Inside a welding robot's forearm the torch cable must slide without touching the motor leads that lie above it. Design the pipe that it runs in. Measure along the pipe's axis from its rear end. Two fixed rings, each 8 mm thick with a 56.2 mm hole, hold it at 4 and at 455 mm; each has an M4 set screw from below. At 543 mm the pipe passes the middle of a 1.2 mm sheet guard that slopes at 40 degrees to the axis, its upper edge to the front. The guard's hole clears a 56 mm pipe by 0.5 mm all round, and no spatter may get behind it.

The cable is 26 mm thick with a 4 mm lead beside it. It gets warm at 350 A. As the wrist bends it needs more or less length, which it must find by snaking in the pipe. 300 a year.

A plain length of plastic pipe answers this. PA6 lets the cable slide, insulates it from the arm, and stands the warmth; I saw it from 56 × 2.5 mm tube, so no tooling is needed.

The outside fits the rings' 56.2 mm holes, where the set screws hold it. The bore is then 51 mm. With the lead at its side, a 26 mm cable can move 12.5 mm up and down from the middle; toward the lead and away from it, the two have 21 mm in all instead of 25. That room is what stores its spare length when the wrist changes its bend.

The rear end is cut square. The front is cut at 40 degrees, parallel to the guard, and stands 2 mm out of its face along the axis. So the pipe reaches through the guard's hole all round without a long lip reaching toward the arc. The pipe alone would leave the 0.5 mm gap round it open, and spatter finer than that would get behind the guard, so a bead of neutral-curing, heat-resistant silicone closes it. It is laid from the front once the guard is on, in the corner between guard and pipe, and must be cut and laid anew whenever the guard comes off. On the axis the pipe is 546 mm long.

Left as sawn, the bore would end in a sharp 40-degree edge at the bottom of the mouth, which would chafe the cable and its lead as they slide. So the bore's edges are rounded to 1 mm at both ends, by hand after sawing. At the bottom of the mouth this takes 2.7 of the 3.9 mm that the slanted cut leaves across the wall, so there is little room for more. The outer edges are drawn sharp, and at the top of the mouth the outer one has 40 degrees too; a file breaks them lightly in the same go.

CAD program (FreeCAD, mm):

```python
"""Cable liner. Along x, which runs rearward from the wrist centre: its rear end, the brief's 0, is at x = 835. Its mouth is cut to the slope of the spatter guard, and silicone, which is not drawn, closes the gap between them."""

import math
import FreeCAD as App
import Part
from FreeCAD import Vector

FOREARM = 1075

HUB_FRONT = -256
CABLE_LINER, LINER_DROP, LINER_REAR = (56, 2.5), 14, FOREARM + HUB_FRONT + 16  # outside, wall; how far it lies below the forearm's axis; its rear end, from the wrist centre
SPATTER_AT = 275
SPATTER_SLOPE = 40
LINER_MOUTH = SPATTER_AT + LINER_DROP / math.tan(math.radians(SPATTER_SLOPE)) - 3  # on the liner's axis; 3 in front of the guard's middle, so 2 out of its face
BORE_ROUND = 1  # on the bore's edges at both ends, over which the cable and its lead slide

d, wall = CABLE_LINER
length = LINER_REAR - LINER_MOUTH + d
liner = Part.makeCylinder(d / 2, length).cut(Part.makeCylinder(d / 2 - wall, length))
# z turns to x, and x to y
liner.Placement = App.Placement(Vector(LINER_MOUTH - d, 0, 0), App.Rotation(Vector(1, 1, 1), 120))

# everything in front of the sloping mouth
front = Part.makeBox(4 * d, 2 * d, 2 * d, Vector(-2 * d, -d, -2 * d))
front.Placement = App.Placement(Vector(LINER_MOUTH, 0, 0), App.Rotation(Vector(0, 1, 0), SPATTER_SLOPE))
liner = liner.cut(front)

bore = [f for f in liner.Faces if isinstance(f.Surface, Part.Cylinder) and f.Surface.Radius < (d - wall) / 2][0]
liner = liner.makeFillet(BORE_ROUND, [e for e in bore.Edges if not isinstance(e.Curve, Part.Line)])

result = liner
Part.show(result)
```
